The narrower jaw of a timber grapple is driven by a cylinder at one pin and a link at another. This lever holds one end of both pins.

Measured from the jaw's pivot axis, x outward, y up, angles from x toward y:

- Cylinder's pin: 40 mm, at (−67, 33). Its retainer sits on this lever and has two M8 × 16 screws, 28 mm from the pin's centre and 40° apart, through 5 mm of plate.
- Link's pin: its end is 35 mm, at (53, −53).
- Cross tube: 80 mm, at (52, 84).
- Gusset: underside 32 mm below the tube's centre, falling outward at 9°, from 33 mm outward of that centre.
- Room between the turning bush flanges on both sides: 22 mm.
- Loads: 49 kN at the cylinder's pin, swinging from −3° to 113° as the jaw closes, and 64 kN at the link's pin.
- No pivot pin reaches it.
- 400 a year, for shock loads outdoors.

One plate has to join two pins on opposite sides of the pivot to a tube above them. I cut it by laser from 20 mm wear steel of 450 HB, which leaves 1 mm to the bush flanges on each side.

Both pins have a 38 mm radius round them. Beside the link's hole, 64 kN over (76 − 35) × 20 mm² is 78 MPa; beside the cylinder's, 68 MPa. When the push there stands at 44° or 84°, the section also cuts an M8 hole, and 49 kN over (76 − 40 − 8) × 20 mm² is 88 MPa. Stress gathers at the tapped holes and the tube, where I estimate up to about 280 MPa. S355 would leave little there for shocks.

The edge rises above the cylinder's pin in a shoulder, which deepens the plate between pin and tube. At the other end it wraps under the tube and ends on the gusset.

The M8 holes stand at 134° and 174° from the pin, outside the arc that the closing push sweeps. Their threads start 3.5 mm deep, so each screw has more length to stretch and keeps its preload; 7.5 mm engages. The pin holes are bored after the jaw is welded.

The model, in build123d:

```python
"""Inner middle ear."""

from math import acos, atan2, cos, degrees, dist, radians, sin
from build123d import *

SHARED_AT = (-58, 56)       # outer jaw: rod eye and link
BASE_AT = (-67, 33)         # inner jaw: cylinder base
LINK_AT = (53, -53)         # inner jaw: link
WELD_GAP = 0.4              # half of it is added to the tube's diameter for the cut round it
PLATE_T = 15
TUBE_D = 80
OUTER_TUBE_AT, INNER_TUBE_AT = (82, 66), (52, 84)
EAR_R, EAR_PIVOT_R, MIDDLE_EAR_T = 38, 42, 20
EAR_FOOT_AT, EAR_FOOT_R = 44, 28                                                # each ear wraps under its tube and ends on the gusset
EAR_SHOULDER_AT = (-52, 62)                                                     # the two ears of the base pin rise above it
OUTER_ROOT, INNER_ROOT = (OUTER_TUBE_AT, 34), ((46, 88), 30)                    # the circles in the tubes that the ears' edges run to
GUSSET_T = 10
GUSSET_DROP = 22
OUTER_GUSSET_SLOPE, INNER_GUSSET_SLOPE = -20, -9
PIN_D = 40
PIN_END_D = 35
RETAINER_PCD = 56
RETAINER_SCREW = 8
RETAINER_HOLE = 9
SCREW_RELIEF = 3.5                                                              # the threads under a retainer start so deep, and its screws stretch over more than their diameter
PIVOT_SCREWS = (0, 120, 240)                                                    # degrees from where a retainer points
FLAG_SCREWS = (-20, 20)                                                         # the linkage's pins have flags, whose two screws stand on the ear's unloaded side
SHARED_CLOCK = 276
BASE_CLOCK = 154
LINK_CLOCK = 65
UP = (0, 0, 1)


def polar(radius, angle):
    return Vector(radius * cos(radians(angle)), radius * sin(radians(angle)))


def belt(circles):
    """The outline that a belt takes round circles (centre, radius), listed anticlockwise."""
    touches = []
    for (a, ra), (b, rb) in zip(circles, circles[1:] + circles[:1]):
        normal = degrees(atan2(b[1] - a[1], b[0] - a[0]) - acos((ra - rb) / dist(a, b)))
        touches += [Vector(a) + polar(ra, normal), Vector(b) + polar(rb, normal)]
    with BuildSketch() as outline:
        with BuildLine():
            for start, end, following in zip(touches[::2], touches[1::2], touches[2::2] + touches[:1]):
                Line(start, end)
                if (following - end).length > 0.001:
                    TangentArc(end, following, tangent=end - start)
        make_face()
    return outline.sketch


def screw_places(at, clock, screws=PIVOT_SCREWS):
    return [Vector(at) + polar(RETAINER_PCD / 2, clock + angle) for angle in screws]


PIVOT_AT = (0, 0)
OUTER_BACK, INNER_BACK = (OUTER_TUBE_AT, OUTER_GUSSET_SLOPE, OUTER_ROOT), (INNER_TUBE_AT, INNER_GUSSET_SLOPE, INNER_ROOT)
EARS = {
    "outer near": (OUTER_BACK, PLATE_T, [(SHARED_AT, EAR_R), (PIVOT_AT, EAR_PIVOT_R)], [(SHARED_AT, PIN_D), (PIVOT_AT, PIN_END_D)], screw_places(SHARED_AT, SHARED_CLOCK, FLAG_SCREWS)),
    "outer middle": (OUTER_BACK, MIDDLE_EAR_T, [(SHARED_AT, EAR_R), (PIVOT_AT, EAR_PIVOT_R)], [(SHARED_AT, PIN_D)], []),
    "outer far": (OUTER_BACK, PLATE_T, [(SHARED_AT, EAR_R), (PIVOT_AT, EAR_PIVOT_R)], [(SHARED_AT, PIN_END_D), (PIVOT_AT, PIN_END_D)], []),
    "inner near": (INNER_BACK, PLATE_T, [(EAR_SHOULDER_AT, EAR_R), (BASE_AT, EAR_R), (PIVOT_AT, EAR_PIVOT_R)], [(BASE_AT, PIN_END_D), (PIVOT_AT, PIN_END_D)], []),
    "inner middle": (INNER_BACK, MIDDLE_EAR_T, [(EAR_SHOULDER_AT, EAR_R), (BASE_AT, EAR_R), (LINK_AT, EAR_R)], [(BASE_AT, PIN_D), (LINK_AT, PIN_END_D)], screw_places(BASE_AT, BASE_CLOCK, FLAG_SCREWS)),
    "inner far": (INNER_BACK, PLATE_T, [(PIVOT_AT, EAR_PIVOT_R), (LINK_AT, EAR_R)], [(PIVOT_AT, PIN_END_D), (LINK_AT, PIN_D)], screw_places(LINK_AT, LINK_CLOCK, FLAG_SCREWS)),
}
which = "inner middle"

(tube_at, slope, root), thickness, circles, bores, screws = EARS[which]
under_gusset = Pos(*tube_at) * Rot(0, 0, slope) * Pos(0, -GUSSET_DROP - GUSSET_T)
foot = (under_gusset * Pos(EAR_FOOT_AT, 0)).position
with BuildPart() as lever:
    extrude(belt([root, *circles, ((foot.X, foot.Y), EAR_FOOT_R)]), thickness, dir=UP)
    with Locations(under_gusset):
        Box(TUBE_D, TUBE_D, thickness, align=Align.MIN, mode=Mode.SUBTRACT)
    for at, d in [(tube_at, TUBE_D + WELD_GAP / 2), *bores]:
        with Locations(at):
            Hole(d / 2)
    for at in screws:
        with Locations(at + (0, 0, thickness)):
            CounterBoreHole(RETAINER_SCREW / 2, RETAINER_HOLE / 2, SCREW_RELIEF)

result = lever.part
```
